Job: the double-acting piston of a small air gripper, at up to 0.7 MPa, 2,000 a year.

Heights are from the mounting face. The cylinder is 32.01 mm across and ends at 20.8, the forward stop. The rear stop is the floor of a 20 mm dish in the end cap, at 5.6; the cap's rim rises to 8.7. Travel between stops is 4.2. Air enters through 1.5 mm holes at 9 and 20.5, which the main seal must never cross.

A 9.97 stem from the front ends at 17.8 with the piston forward; its end face is 9.1 across. An M5 × 10 socket screw from the rear holds it with about 5,100 N; the head is 8.5 across and 5 high.

Also to be carried: O-rings 28 × 2 for the cylinder and 5 × 1 round the screw, and a split magnet ring, 31.4 × 20 × 1.9.

The screw's clamp force decides the material. Around the small O-ring groove the stem bears on only 20.8 mm², and 5,100/20.8 = 245 MPa. That is close to yield for 6061, so the piston is 7075-T6. Rim, grooves and spigot bore are turned in one clamping, which keeps them concentric.

The piston is 11 mm long, what the two stops and the travel leave. Bosses 18 mm across take the stops. The rear one is 3.6 long and reaches into the dish, so the rim stays 0.5 mm off the cap.

The main seal's groove lies from 4.4 to 7.0 above the rear face, between the air holes at both ends of travel. The magnet groove is next to it, 2 wide and 20 across at its floor. The rim is 31.9, clear of the cylinder. A 9 mm counterbore, 5.2 deep, sinks the screw head below the rear stop face.

The part in FreeCAD (millimetres):

```python
"""Piston. Origin: on the rear stop face"""

import FreeCAD as App
import Part
from FreeCAD import Vector

LEAD = 0.3                      # lead-in chamfers and broken edges
BORE_D, STEM_BORE_D = 32, 10                    # both H7
PISTON_H = 11
PISTON_GROOVE = (28.45, 2.6)
BOLT_GROOVE = (7.5, 0.8)
PISTON_D = BORE_D - 0.1
BOSS_D, REAR_BOSS_H, LAND = 18, 3.6, 0.8        # the bosses are the end stops
MAGNET_GROOVE = (20, 2)                         # deep, for a ferrite ring wide enough to trip the switches
PISTON_GROOVE_Z = REAR_BOSS_H + LAND
MAGNET_GROOVE_Z = PISTON_GROOVE_Z + PISTON_GROOVE[1] + LAND
RIM_TOP = MAGNET_GROOVE_Z + MAGNET_GROOVE[1] + LAND
SPIGOT_L = 3
HEAD_BORE_D, HEAD_BORE_L, SHANK_HOLE_D = 9, 5.2, 5.3
SHANK_CHAMFER = 0.2                             # clears the fillet under the bolt's head

rim, boss, spigot = PISTON_D / 2, BOSS_D / 2, STEM_BORE_D / 2
seal, magnet, seat = PISTON_GROOVE[0] / 2, MAGNET_GROOVE[0] / 2, PISTON_H - SPIGOT_L
seal_top, magnet_top = PISTON_GROOVE_Z + PISTON_GROOVE[1], MAGNET_GROOVE_Z + MAGNET_GROOVE[1]
profile = [(HEAD_BORE_D / 2 + LEAD, 0), (boss - LEAD, 0), (boss, LEAD), (boss, REAR_BOSS_H),
           (rim - LEAD, REAR_BOSS_H), (rim, REAR_BOSS_H + LEAD),
           (rim, PISTON_GROOVE_Z), (seal, PISTON_GROOVE_Z), (seal, seal_top), (rim, seal_top),
           (rim, MAGNET_GROOVE_Z), (magnet, MAGNET_GROOVE_Z), (magnet, magnet_top), (rim, magnet_top),
           (rim, RIM_TOP - LEAD), (rim - LEAD, RIM_TOP), (boss + PISTON_H - RIM_TOP, RIM_TOP), (boss, PISTON_H),
           (spigot + LEAD, PISTON_H), (spigot, PISTON_H - LEAD), (spigot, seat),
           (BOLT_GROOVE[0] / 2, seat), (BOLT_GROOVE[0] / 2, seat - BOLT_GROOVE[1]), (SHANK_HOLE_D / 2, seat - BOLT_GROOVE[1]),
           (SHANK_HOLE_D / 2, HEAD_BORE_L + SHANK_CHAMFER), (SHANK_HOLE_D / 2 + SHANK_CHAMFER, HEAD_BORE_L),
           (HEAD_BORE_D / 2, HEAD_BORE_L), (HEAD_BORE_D / 2, LEAD)]
wire = Part.makePolygon([Vector(r, 0, z) for r, z in profile + profile[:1]])
piston = Part.Face(wire).revolve(Vector(0, 0, 0), Vector(0, 0, 1), 360)

result = piston
Part.show(result)
```
